Beside a packing machine, a low stand carries a small belt conveyor on two parallel horizontal beams, so 240 of them are needed a year. Distances start at the steel plate on the machine's side, where one M8 countersunk screw enters the beam's end along its axis. A conveyor leg, 10 mm thick, is held at the side by M6 × 40 screws at 59 and 89 mm. On one beam a motor plate is held the same way at 144 and 199 mm. An M8 screw passes through sideways at 244 mm into a cross member, and another passes down at 346 mm into a foot leg 40 mm square. Each beam carries up to 250 N. It stands on a plant floor and may be wiped down.

I choose a stock 40 × 40 mm slotted aluminium profile, because its core already offers what the joints need. The 6.8 mm bore is tapped M8, 20 mm deep, at the machine's end. A welded tube would need an end plate there, and paint afterwards. Anodised, the profile is ready for the plant floor.

It is sawn to 382 mm, so it covers the 40 mm foot leg with some length to spare. The M6 holes are tapped across the core. The bore interrupts them, but a 40 mm screw reaches both core walls and so gets two lengths of 4.6 mm thread.

The cross member and the foot leg get plain 8.2 mm holes, one sideways and one vertical, because their threads are in the neighbours. Both beams have the motor plate's holes, so they are interchangeable.

The model, in CadQuery:

```python
"""Stand beam. x is measured from the machine's middle: the steel plate's face, where the distances above start, is at x = 396. y and z start at the beam's axis, z upward."""

import cadquery as cq


def both(half, middle=0):
    return (middle - half, middle + half)


WIDTH = 780
SIDE = WIDTH / 2
LEG_PLATE_X = (440, 500)
PROFILE = 40
STAND_END = 778
STAND_LEG_X = 742
STAND_CROSS_X = 640
STAND_PLATE_T = 6
LEG_FOOT_SCREWS, ARM_SCREWS = [(x, 0) for x in both(15, sum(LEG_PLATE_X) / 2)], [(540, 0), (595, 0)]


def profile_section():
    """A 40 x 40 slotted profile, slot 8."""
    half = PROFILE / 2
    side = [(half, -half), (half, -4.1), (half - 4, -4.1), (half - 4, -10), (half - 6, -10), (half - 12, -4.1), (half - 12, 4.1), (half - 6, 10), (half - 4, 10), (half - 4, 4.1), (half, 4.1)]
    return [p for c, s in ((1, 0), (0, 1), (-1, 0), (0, -1)) for p in ((u * c - v * s, u * s + v * c) for u, v in side)]


PROFILE_BORE, PROFILE_THREAD = 6.8, 20
STAND_START = SIDE + STAND_PLATE_T


def holes(d, points, plane):
    return cq.Workplane(plane).pushPoints(points).circle(d / 2).extrude(PROFILE / 2, both=True)


def make_stand_beam():
    end = cq.Plane.named("YZ", origin=(STAND_START, 0, 0))
    beam = (
        cq.Workplane(end)
        .polyline(profile_section())
        .close()
        .moveTo(0, 0)
        .circle(PROFILE_BORE / 2)
        .extrude(STAND_END - STAND_START)
    )
    return (
        beam.cut(cq.Workplane(end).circle(8 / 2).extrude(PROFILE_THREAD))
        .cut(holes(6, LEG_FOOT_SCREWS + ARM_SCREWS, "XZ"))
        .cut(holes(8.2, [(STAND_CROSS_X, 0)], "XZ"))
        .cut(holes(8.2, [(STAND_LEG_X, 0)], "XY"))
    )


result = make_stand_beam()
```
